This shaft carries a robot's driven wheel and takes torque from a hollow-shaft gearbox.

- Datum: the inner face of the inner bearing; distances run outward, toward the wheel.
- Gearbox: 20 mm bore with a 6 mm keyway, from −52 to −6 mm.
- Two ball bearings, 25 × 52 × 15, at 0 to 15 and 35 to 50 mm, with a spacer between their inner rings.
- Lip seal for a 30 mm shaft, at 52 to 59 mm.
- Wheel hub: 25 mm bore with an 8 mm keyway, from 62 to 92 mm. An end washer with an M8 screw holds it on.
- Torque: 43 N·m steady, 90 N·m peak.
- Wheel load: 1,050 N at 53 mm, with 315 N sideways at a radius of 110 mm.
- Wet floors. 600 a year.

The gearbox bore fixes the weakest section: 20 mm with a 6 mm keyway. At 90 N·m it sees about 63 MPa in shear, which C45 bears easily. At the outer bearing, bending is 1,050 × 10.5 mm + 315 × 110 mm = 46 N·m, or 30 MPa on 25 mm.

The shaft is turned from bar and stepped so that each part finds its place. A 30 mm land from 50 to 62 mm runs under the seal; one shoulder stops the outer bearing and the other the hub. A circlip groove just inside the datum holds the inner bearing, so the bearing pair is fixed from both ends.

The seal is pushed on from the hub's end. A square edge there, 2.5 mm high, would cut its lip and let water reach the bearings. So the land ends in a lead-in chamfer at 30° to the axis, from 30 down to 27.5 mm and 2.2 mm long. The land stays whole to 59.8 mm, past the seal, and a shoulder 1.25 mm high is left for the hub.

The outer end stops at 91 mm, 1 mm inside the hub's face, so the washer clamps the hub and not the shaft. The M8 thread is 24 mm deep.

Both keyways are milled on the same side, in one setting. Zinc plating protects the steel, except from −4 to 59 mm, where the shaft is masked. There 8 µm of zinc would add 16 µm to bearing seats whose k6 tolerance is 13 µm, and it would wear off under the seal's lip. The mask starts at −4 mm because the 25 mm diameter does, and both bearings are pushed on over it from the gearbox end. The seats and the land are ground, and greased when the shaft is fitted.

The part in CadQuery (millimetres):

```python
"""Axle, drawn along z, which points outward from the robot's middle. The datum, the inner bearing's inner face, lies at z = 228 (HOUSING_Y); lengths named y run along z too."""

import cadquery as cq

RAIL = (40, 60, 4)
RAIL_Y = 200
HANGER_T = 8
HANGER_Y = RAIL_Y + RAIL[0] / 2
HOUSING_Y = HANGER_Y + HANGER_T
BEARING_PITCH = 35
WEB_IN = 290
BOSS_OUT = 320
AXLE_KEYS = [(200, 20, 6, 6, 28), (305, 25, 8, 7, 25)]  # y, shaft, width, height, length: DIN 6885
LEAD_IN = (27.5, 2.2)  # the seal land's chamfer, at 30 degrees to the axis: small end, length

BEARING_Y = (HOUSING_Y, HOUSING_Y + BEARING_PITCH)
AXLE_END = AXLE_KEYS[0][0] - 20

# radius, z
profile = [
    (0, AXLE_END),
    (19.98 / 2, AXLE_END),
    (19.98 / 2, HOUSING_Y - 4),
    (25.01 / 2, HOUSING_Y - 4),  # 6205 seats, k6
    (25.01 / 2, HOUSING_Y - 1.3),  # DIN 471 groove
    (23.9 / 2, HOUSING_Y - 1.3),
    (23.9 / 2, HOUSING_Y),
    (25.01 / 2, HOUSING_Y),
    (25.01 / 2, BEARING_Y[1] + 15),
    (30 / 2, BEARING_Y[1] + 15),
    (30 / 2, WEB_IN - LEAD_IN[1]),  # leads the seal's lip onto its land; its small end stops the hub
    (LEAD_IN[0] / 2, WEB_IN),
    (24.98 / 2, WEB_IN),
    (24.98 / 2, BOSS_OUT - 1),
    (0, BOSS_OUT - 1),
]

axle = (
    cq.Workplane("XZ")
    .polyline(profile)
    .close()
    .revolve(360, (0, 0, 0), (0, 1, 0))
    .faces("<Z or >Z")
    .edges()
    .chamfer(0.8)
)

for y, shaft, width, height, length in AXLE_KEYS:
    keyway = (
        cq.Workplane(cq.Plane(origin=(shaft / 2, 0, y), xDir=(0, 0, 1), normal=(1, 0, 0)))
        .slot2D(length, width)
        .extrude(-(height / 2 + 0.5))
    )
    axle = axle.cut(keyway)

bore = cq.Workplane("XY", origin=(0, 0, BOSS_OUT - 1)).circle(8 / 2).extrude(-24)

result = axle.cut(bore)
```
